Oil enters a transformer through a port in its cover, which is afterwards plugged for years. Heights count from the cover's top face.

- The cover is 6 mm steel with a 40.5 mm hole; the port is welded in.
- It takes the oil plant's G1 male fitting, and later a G1 plug with 16 mm of thread.
- The plug seals with a bonded washer: a steel ring of 36.9 x 42.8 mm, 2.5 mm thick, with a rubber lip of 33.9 mm bore inside it. The ring takes about 50 N m of tightening and needs a flat, square seat.
- Pressure 35 kPa, outdoors, painted after welding with the sealing face masked.
- 600 a year are needed.

The seal decides this shape. Its steel ring is 42.8 mm across, so the socket is 45 mm in diameter and keeps a 44 mm flat inside its edge chamfer. At the mouth the thread has only a 0.3 mm chamfer. That opens it to 33.85 mm, just inside the rubber lip's 33.9 mm, so the lip lies wholly on metal.

S235 bar welds to the cover, and turning cuts bore and sealing face square to each other. A 40 mm spigot fills the cover's thickness and centres the piece.

The G1 thread runs right through, 21 mm in all. The plug enters 13.5 mm, once the washer has taken its 2.5 mm, so it never bottoms. The spigot keeps 3.4 mm of wall round the thread.

The model, in OpenSCAD:

```openscad
// Fill socket.

$fn = 96;

PIPE_THREAD = 33.25;
PORT_EDGE = 0.3;
COVER_T = 6;
FILL_D = 45;
FILL_H = 15;
FILL_SPIGOT = 40;
EDGE = 0.5;

bore = PIPE_THREAD / 2;
spigot = FILL_SPIGOT / 2;
r = FILL_D / 2;

// The (r, z) section of a round piece.
module half_section() {
    polygon([
        [bore, -COVER_T + EDGE],
        [bore + EDGE, -COVER_T],
        [spigot - EDGE, -COVER_T],
        [spigot, -COVER_T + EDGE],
        [spigot, 0],
        [r, 0],
        [r, FILL_H - EDGE],
        [r - EDGE, FILL_H],
        [bore + PORT_EDGE, FILL_H],
        [bore, FILL_H - PORT_EDGE]
    ]);
}

rotate_extrude() half_section();
```
